Inside the base of a microplate washer, liquid spilled on the deck can run down beside the 24 V motors. We want a partition that keeps it away from the 230 V supply and inlet.

Use x from the middle, y from the front, heights from the bench. The deck's underside is at 74 mm, the floor's top at 7 mm, the rear wall's inner face at y 414. The deck is open over the motors as far as y 268 and closed behind. M4 studs point down from it at x -140, -15 and 110, y 295, and are 10 mm long below the deck.

The supply fills x -68 to 131 from y 316 back; the inlet's body begins at x -164. At the left a lip of the base ends at x -172. Low-voltage and earth wires leave forwards at x -80, height 48 mm, through a grommet for a 20 mm hole.

It carries only itself and the wires' tug. The floor goes on afterwards, from below. Yearly need: 500.

The rear wall, deck and floor already close three sides of the mains space, so the partition needs a front and two ends. I cut and fold it from one 2 mm sheet of 5052 aluminium, as a U in plan that is open to the rear. It is left bare.

The front stands at y 304, 36 mm behind the deck opening and 10 mm clear of the supply. The ends, at x -171 and 140, pass the inlet by 5 mm and the supply by 7 mm, and stop 0.3 mm short of the rear wall and 4 mm below the deck. The foot clears the floor by 0.3 mm, so the floor still seats on the base; seepage through these gaps is to be tested.

An 18 mm flange folds forwards under the deck and hangs on the three studs, where the nuts can be reached from below.

The grommet hole's lower edge is 31 mm above the floor, well over any puddle.

The part in FreeCAD (millimetres):

```python
"""Mains wall."""

import math
import FreeCAD as App
import Part
from FreeCAD import Vector

DOWN = Vector(0, 0, -1)
RIGHT = Vector(1, 0, 0)
BACK = Vector(0, 1, 0)

DEPTH = 416
SKIRT = 7
DECK = 76
SHEET = 2
BEND_R = 2
SEAM = 0.3
MAINS_X, MAINS_Y, MAINS_LIP, MAINS_GROMMET = (-171, 140), 306, 18, (-80, 48)  # the wall round the mains parts
DECK_STUDS = [(x, MAINS_Y - 11) for x in (-140, -15, 110)]
GROMMET_D = 20


def rounded(points, r):
    """The edges of an open path, its right-angled corners rounded."""
    edges, start = [], points[0]
    for before, p, after in zip(points, points[1:], points[2:]):
        back, on = (before - p).normalize(), (after - p).normalize()
        a, b = p + back * r, p + on * r
        mid = p + (back + on) * (r * (1 - math.sqrt(0.5)))
        edges += [Part.LineSegment(start, a).toShape(), Part.Arc(a, mid, b).toShape()]
        start = b
    return edges + [Part.LineSegment(start, points[-1]).toShape()]


def folded(normal, outside, t):
    """The section of a bent sheet, from the corners of its outer face, run anticlockwise."""
    normals = [normal.cross((b - a).normalize()) * t for a, b in zip(outside, outside[1:])]
    shifts = [normals[0], *(a + b for a, b in zip(normals, normals[1:])), normals[-1]]
    inside = [p + s for p, s in zip(outside, shifts)]
    edges = rounded(outside, 2 * t)
    edges.append(Part.LineSegment(outside[-1], inside[-1]).toShape())
    edges += rounded(inside[::-1], t)
    edges.append(Part.LineSegment(inside[0], outside[0]).toShape())
    return Part.Face(Part.Wire(edges))


(left, right), rear, top, corner = MAINS_X, DEPTH - SHEET - SEAM, DECK - SHEET, SHEET + BEND_R
front, shoulder = MAINS_Y - SHEET, top - corner

outline = [Vector(x, y, shoulder) for x, y in ((left, rear), (left, front), (right, front), (right, rear))]
wall = folded(Vector(0, 0, 1), outline, SHEET).extrude(DOWN * (shoulder - SKIRT - SEAM))

outline = [Vector(left + 7, y, z) for y, z in ((MAINS_Y, shoulder - 5), (MAINS_Y, top), (MAINS_Y - MAINS_LIP, top))]
lip = folded(RIGHT, outline, SHEET).extrude(RIGHT * (right - left - 14))
wall = wall.fuse(lip).removeSplitter()

holes = [Part.makeCylinder(4.5 / 2, SHEET, Vector(x, y, top), DOWN) for x, y in DECK_STUDS]
holes.append(Part.makeCylinder(GROMMET_D / 2, SHEET, Vector(MAINS_GROMMET[0], front, MAINS_GROMMET[1]), BACK))
wall = wall.cut(holes)

result = wall
Part.show(result)
```
